Please design the nut that clamps a centrifuge rotor's core on to its hub and keeps spills out of the joint.

Heights are from the rotor's deck, which is flat. The aluminium core stands 2 mm above it, 54 mm across, and its top is the clamping face. A sealing ring of 2.5 mm cord lies on the deck round the core, 59 mm across outside. It should be squeezed 15 to 25%.

The steel hub comes up through the core with an M30 x 1.5 thread from z = 2 to 14. Above that it is a plain 27.5 mm post, with a 1.5 mm cord at z = 22 in a groove 25.2 mm across at its bottom.

Bottles pass at radius 50, and the lid comes down to z = 55. It is tightened once at the factory and rarely opened in service. The users see it, and wipe it with ethanol. Quantity: 800 a year.

A visible, wiped nut with light duty can be aluminium: 6061-T6, turned from bar and anodised blue, with the thread tapped square to the clamping face.

A recess 1.7 mm deep and 60.4 across lets the nut land on the core while its rim stays 0.3 mm off the deck. The clamp is then metal to metal, and the ring has 2 mm of height for its 2.5 mm cord: 20% squeeze.

The flange, 68.5 mm across and 8 high, covers that ring. Above it a 49 mm neck rises to a total of 24 mm, far enough to seal on the post. Its 27.6 mm bore leaves 1.2 mm for the 1.5 mm cord, again 20%. A short cone leads from the thread into this bore, so that the cord isn't cut on assembly.

Three 4.5 mm holes in the top take a pin wrench. They need no room beside the nut.

CAD program (FreeCAD, mm):

```python
"""Collar, drawn from the underside of its rim: z = 0 lies 0.3 mm above the deck.

DECK_Z, BOSS_Z, INSERT_Z, CLAMP_Z and COLLAR_Z are heights in the whole rotor, whose deck is at 142.
"""

from math import radians, sin, tan

import FreeCAD as App
import Part
from FreeCAD import Vector

DECK_Z = 142
BOSS_Z = 100
CROWN_WALL = 8
INSERT_H = 52
INSERT_Z = BOSS_Z - CROWN_WALL
CLAMP_Z = INSERT_Z + INSERT_H
COLLAR_THREAD = 30
COLLAR_PITCH = 1.5
POST_D = 27.5
COLLAR_D, COLLAR_FLANGE, COLLAR_NECK_D, COLLAR_H, COLLAR_BORE = 68.5, 8, 49, 24, POST_D + 0.1
COLLAR_Z = DECK_Z + 0.3
COLLAR_TAP_DEEP = 16
RECESS_D = 60.4
WRENCH_D, WRENCH_DEEP, WRENCH_R, WRENCH_ANGLES = 4.5, 4, 18.5, (20, 140, 260)
AXIS = Vector(0, 0, 1)


def section(*corners):
    """Half of a section through the axis; a corner is (r, z) or (r, z, radius)."""
    points = [Vector(corner[0], 0, corner[1]) for corner in corners]
    ends, arcs = [], []
    for i, (r, z, *radius) in enumerate(corners):
        start = end = points[i]
        arc = []
        if radius:
            before = (points[i - 1] - points[i]).normalize()
            after = (points[(i + 1) % len(points)] - points[i]).normalize()
            half = before.getAngle(after) / 2
            start = points[i] + before * (radius[0] / tan(half))
            end = points[i] + after * (radius[0] / tan(half))
            middle = points[i] + (before + after).normalize() * (radius[0] / sin(half) - radius[0])
            arc = [Part.Arc(start, middle, end).toShape()]
        ends.append((start, end))
        arcs.append(arc)
    edges = []
    for i, arc in enumerate(arcs):
        edges += [Part.makeLine(ends[i - 1][1], ends[i][0])] + arc
    return Part.Face(Part.Wire(edges))


def drilled(d, deep):
    """Room of a drilled hole, down from z = 0."""
    half = section((0, 0), (0, -deep - d / 2 / tan(radians(59))), (d / 2, -deep), (d / 2, 0))
    return half.revolve(Vector(), AXIS, 360)


COLLAR_OUTSIDE = [(COLLAR_D / 2 - 0.5, 0), (COLLAR_D / 2, 0.5), (COLLAR_D / 2, COLLAR_FLANGE, 1.5), (COLLAR_NECK_D / 2, COLLAR_FLANGE, 3), (COLLAR_NECK_D / 2, COLLAR_H, 2)]
COLLAR_CORE, RECESS_DEEP = COLLAR_THREAD - COLLAR_PITCH, CLAMP_Z - COLLAR_Z
COLLAR_INSIDE = [(RECESS_D / 2, 0), (RECESS_D / 2, RECESS_DEEP), (COLLAR_CORE / 2, RECESS_DEEP), (COLLAR_CORE / 2, COLLAR_TAP_DEEP + 2.5),
                 (COLLAR_BORE / 2, COLLAR_TAP_DEEP + 4), (COLLAR_BORE / 2, COLLAR_H)]

collar = section(*COLLAR_OUTSIDE, *COLLAR_INSIDE[::-1]).revolve(Vector(), AXIS, 360)
collar = collar.cut(Part.makeCylinder(COLLAR_THREAD / 2, COLLAR_TAP_DEEP))
wrench_hole = drilled(WRENCH_D, WRENCH_DEEP).translated(Vector(WRENCH_R, 0, COLLAR_H))
for angle in WRENCH_ANGLES:
    collar = collar.cut(wrench_hole.rotated(Vector(), AXIS, angle))

result = collar
Part.show(result)
```
